To measure steering force, a sensor must know exactly where a model boat's rudder points. Design the arm on the rudder stock that tells it.

From the stock's axis: a metal collar, 8 mm in diameter and 5 mm high, is glued into the arm, and an M2.5 screw reaches it from aft at mid-height. At 14 mm to starboard, the upturned leg of a 1.5 mm wire pushrod enters from below, 3 mm deep. At 14 mm to port, a 2 mm grooved pin is driven in from below to a depth of 4 mm and holds a light spring.

In normal use the rod and spring pull with about 0.4 N. If the rudder jams while the servo stalls, the rod may carry 25 N. Play at the rod shows up directly as a false reading. Spray, 0 to 45 °C. 50 a year.

The reading depends on hole quality, so the arm is milled from PA6 plate, with drilled holes truer than a printed part would have. Nylon is also tough enough to grip a driven pin without cracking.

The rod's hole is 1.55 mm for the 1.5 mm wire. At 14 mm that play is worth 0.2°, and the light spring holds the wire to one side of it. The pin's hole is 1.95 mm, a press fit for 2 mm.

The plate is 5 mm thick, as high as the collar, so the glue uses its full height and both outer holes have depth to spare. The hub is 11 mm round with an 8.1 mm bore, which leaves 1.45 mm of wall. A 2.6 mm hole from aft lets the M2.5 screw through; the screw then also keys arm and collar together if the glue lets go.

Both arms taper towards round ends. Beside the hub, 25 N × 8.5 mm on a 7 × 5 mm section gives 5 MPa.

The part in CadQuery (millimetres):

```python
"""Upper tiller."""

import math
import cadquery as cq

SIDES = (1, -1)
SET_SCREW_D = 2.5
TILLER_HUB_D = 11
TILLER_ROOT_W = 8
TILLER_TIP_R = 2.6
UPPER_TILLER_REACH = 16
COLLAR_D, COLLAR_H = 8, 5  # the collar is glued into the tiller, and its screw keys it
COLLAR_SEAT, SCREW_WAY = COLLAR_D + 0.1, SET_SCREW_D + 0.1
PIN_D = 2
PIN_PRESS = 0.05
ROD_HOLE = 1.55
ROD_Y = -14


def arm(root_w, y, r):
    """Tapered arm along y with a round end of radius r at y."""
    return (
        cq.Workplane("XY")
        .moveTo(r, y)
        .lineTo(root_w / 2, 0)
        .lineTo(-root_w / 2, 0)
        .lineTo(-r, y)
        .tangentArcPoint((r, y), relative=False)
        .close()
        .extrude(COLLAR_H)
    )


def in_corner(edge):
    """Whether an upright edge lies where an arm meets the hub."""
    c = edge.Center()
    return abs(math.hypot(c.x, c.y) - TILLER_HUB_D / 2) < 1e-3 and abs(c.y) > 1


tiller = cq.Workplane("XY").circle(TILLER_HUB_D / 2).extrude(COLLAR_H)
for side in SIDES:
    tiller = tiller.union(arm(TILLER_ROOT_W, side * UPPER_TILLER_REACH, TILLER_TIP_R))
tiller = tiller.edges("|Z").filter(in_corner).fillet(3)

tiller = (
    tiller.faces(">Z")
    .workplane(origin=(0, 0, COLLAR_H))
    .hole(COLLAR_SEAT)
    .pushPoints([(0, ROD_Y)])
    .hole(ROD_HOLE)
    .pushPoints([(0, -ROD_Y)])
    .hole(PIN_D - PIN_PRESS)  # for the spring anchor
)

screw_way = (
    cq.Workplane("YZ", origin=(0, 0, COLLAR_H / 2))
    .circle(SCREW_WAY / 2)
    .extrude(-TILLER_HUB_D)
)

result = tiller.cut(screw_way)
```
